Inside a robot's shoulder barrel, this part joins a motor to its reducer. Distances run from the barrel's inner shoulder towards the reducer; angles from the level line.

- Barrel: 222 mm bore. A grease outlet opens at 14 mm, at 120°.
- Motor, 11 kg, against the shoulder side: pilot 110 × 5 mm, four M8 screws on a 145 mm circle, reaching 13 mm in.
- A 36 mm gear hub on the motor's shaft passes through, in a 36 × 52 × 7 mm lip seal.
- Reducer: 186 mm spigot from 18 to 34 mm, with an O-ring. Its flange rests at 34 mm.
- Twelve M10 bolts on a 204 mm circle, from 15°, run through the reducer's flange into the shoulder.
- The reducer's reaction reaches 3,000 N m.
- Grease on the reducer's side, a dry motor on the other.
- 600 a year.

Motor, seal and reducer must share one axis, so the part is turned, from 6061-T6. Its outside of 221.9 mm slides into the barrel.

A 14 mm disc carries the motor. It has a 110 mm recess, 5.5 mm deep, for the pilot, and a 52 mm seal seat, 7 mm deep, on the other face. A 1.5 mm lip between them stops the seal, and its 44 mm hole clears the hub by 4 mm. A rim runs on to 34 mm with a 186 mm bore, which centres the spigot and gives the O-ring its face.

Twelve 11 mm holes pass through the rim. Friction carries the reaction if each bolt pulls 3,000 / (12 × 0.102 × 0.15) = 16 kN, which M10 bolts of high grade give easily.

A radial M10 thread at 120° lets grease out between two bolts. The four M8 threads break through to the grease side, so their screws need a sealing thread locker.

CAD program (CadQuery, mm):

```python
"""J2 motor flange."""

import math
import cadquery as cq

LEAD_IN = 0.6
WIDE_PLAY = 0.1  # comes off a turned spigot over 60 that is pushed in by hand
PITCH = {3: 0.5, 4: 0.7, 5: 0.8, 6: 1, 8: 1.25, 10: 1.5, 12: 1.75, 14: 1.5, 16: 2}
TAP_DRILL = {3: 2.5, 4: 3.3, 5: 4.2, 6: 5, 8: 6.8, 10: 8.5, 12: 10.2, 14: 12.5, 16: 14}
CLEAR = {3: 3.4, 4: 4.5, 5: 5.5, 6: 6.6, 8: 9, 10: 11, 12: 13.5, 16: 17.5}
JIG_POINT = 118
BIG_SERVO = {"pilot": 110, "pilot_h": 5, "circle": 145, "screw": 8}  # 3 kW: J2
RV2 = {"spigot": 186, "flange": 221, "z0": 16, "circle": 204, "bolts": 12, "screw": 10}
INPUT_HUB = 36
FLANGE_WALL = 14
FLANGE_GAP = 4
J2_DRAIN, PLUG = 120, 10  # grease outlet: its angle and the plug's thread


def chamfered(profile):
    """The corners (r, z) of a turned profile; a third number is that corner's chamfer."""
    points = []
    for before, corner, after in zip(profile[-1:] + profile[:-1], profile, profile[1:] + profile[:1]):
        here = cq.Vector(*corner[:2])
        if len(corner) == 3:
            points += [here + (cq.Vector(*p[:2]) - here).normalized() * corner[2] for p in (before, after)]
        else:
            points.append(here)
    return [(p.x, p.y) for p in points]


def point_length(d, angle):
    return d / 2 / math.tan(math.radians(angle / 2))


INPUT_SEAL = (INPUT_HUB, 52, 7)

outside = (RV2["flange"] + 1 - WIDE_PLAY) / 2
length = FLANGE_WALL + FLANGE_GAP + RV2["z0"]
pilot, seal = BIG_SERVO["pilot"] / 2, INPUT_SEAL[1] / 2
recess, lip = BIG_SERVO["pilot_h"] + 0.5, FLANGE_WALL - INPUT_SEAL[2]

profile = [
    (pilot, 0, LEAD_IN),
    (outside, 0, 1),
    (outside, length, 0.5),
    (RV2["spigot"] / 2, length, 1),
    (RV2["spigot"] / 2, FLANGE_WALL),
    (seal, FLANGE_WALL, LEAD_IN),
    (seal, lip),
    (seal - 4, lip),
    (seal - 4, recess),
    (pilot, recess),
]

# drain
depth = (RV2["flange"] - RV2["spigot"]) / 2
core = TAP_DRILL[PLUG]
floor = depth + 3 * PITCH[PLUG]
drain = (
    cq.Workplane("XZ", origin=(outside, 0, FLANGE_WALL))
    .polyline([
        (0, 0),
        (0, PLUG / 2),
        (-depth, PLUG / 2),
        (-depth, core / 2),
        (-floor, core / 2),
        (-floor - point_length(core, JIG_POINT), 0),
    ])
    .close()
    .revolve(360, (0, 0, 0), (1, 0, 0))
    .rotate((0, 0, 0), (0, 0, 1), J2_DRAIN)
)

# case bolts
case_bolts = (
    cq.Workplane("XY")
    .polarArray(RV2["circle"] / 2, 180 / RV2["bolts"], 360, RV2["bolts"])
    .circle(CLEAR[RV2["screw"]] / 2)
    .extrude(length + 0.5)
)

# motor screws
motor_screws = (
    cq.Workplane("XY")
    .polarArray(BIG_SERVO["circle"] / 2, 45, 360, 4)
    .circle(BIG_SERVO["screw"] / 2)
    .extrude(FLANGE_WALL)
)

result = (
    cq.Workplane("XZ")
    .polyline(chamfered(profile))
    .close()
    .revolve(360, (0, 0, 0), (0, 1, 0))
    .cut(case_bolts)
    .cut(motor_screws)
    .cut(drain)
)
```
